- A thumb screw under a compass. It pushes up a springy strip that locks the needle.
- All heights are from the underside of the base plate.
- It runs in an M4 x 0.7 hole from 3 mm below to 2 mm above. The lower end is a flat rim 7.5 mm across.
- The strip's underside lies at +2.8 mm and is reached through a 4.6 mm hole. Lifting it 1.2 mm locks the needle. The travel must end within 1.5 mm, however hard the user turns, so that the strip is never overbent.
- End load: about 17 N.
- With the needle free, nothing may hang lower than 13 mm, where the table can be.
- Turned by fingertips, out of sight, without tools. It must not be magnetic.
- Yearly need: 1,200.

The travel limit sets the length. From the rim at -3 mm to the strip at +2.8 mm is 5.8 mm. A 7.25 mm stem therefore lifts the strip 1.45 mm when its shoulder lands on the rim, and no further. The needle locks after 1.2 mm, or 1.7 turns.

The shoulder is a neck 7.5 mm across, matching the rim, and 2 mm high, which drops the head to where fingers can reach it. The head is 15 mm across and 3.5 mm thick and takes a knurl on its rim. With the needle free its underside hangs about 10 mm below the base, 3 mm above the nearest table.

C360 brass is non-magnetic and threads cleanly. The piece is turned from bar, and the head is faced in a second chucking. A relief 3 mm across and 1.2 mm wide lets the shoulder seat flat. The tip is rounded at 1.8 mm, so that it slides on the strip without digging in as the strip slopes.

CAD program (CadQuery, mm):

```python
"""Lifter knob, tip up. Z = 0 is its shoulder, 4.45 mm below the base plate's underside with the needle free."""

import cadquery as cq

HEAD_D = 15
HEAD_H = 3.5
RELIEF_W = 1.2
EDGE = 0.3  # chamfer on turned ends
KNOB_D = 4
KNOB_STEM = 7.25
KNOB_TIP_R = 1.8
KNOB_RELIEF_D, KNOB_NECK_D, KNOB_NECK_H = 3, 7.5, 2

stem = (
    cq.Workplane("XY", origin=(0, 0, RELIEF_W))
    .circle(KNOB_D / 2)
    .extrude(KNOB_STEM - RELIEF_W)
    .faces(">Z")
    .edges()
    .fillet(KNOB_TIP_R)
)
relief = cq.Workplane("XY").circle(KNOB_RELIEF_D / 2).extrude(RELIEF_W)
neck = cq.Workplane("XY").circle(KNOB_NECK_D / 2).extrude(-KNOB_NECK_H)
head = (
    cq.Workplane("XY", origin=(0, 0, -KNOB_NECK_H))
    .circle(HEAD_D / 2)  # its knurl is drawn plain
    .extrude(-HEAD_H)
    .faces("<Z")
    .edges()
    .chamfer(EDGE)
)

result = stem.union(relief).union(neck).union(head)
```
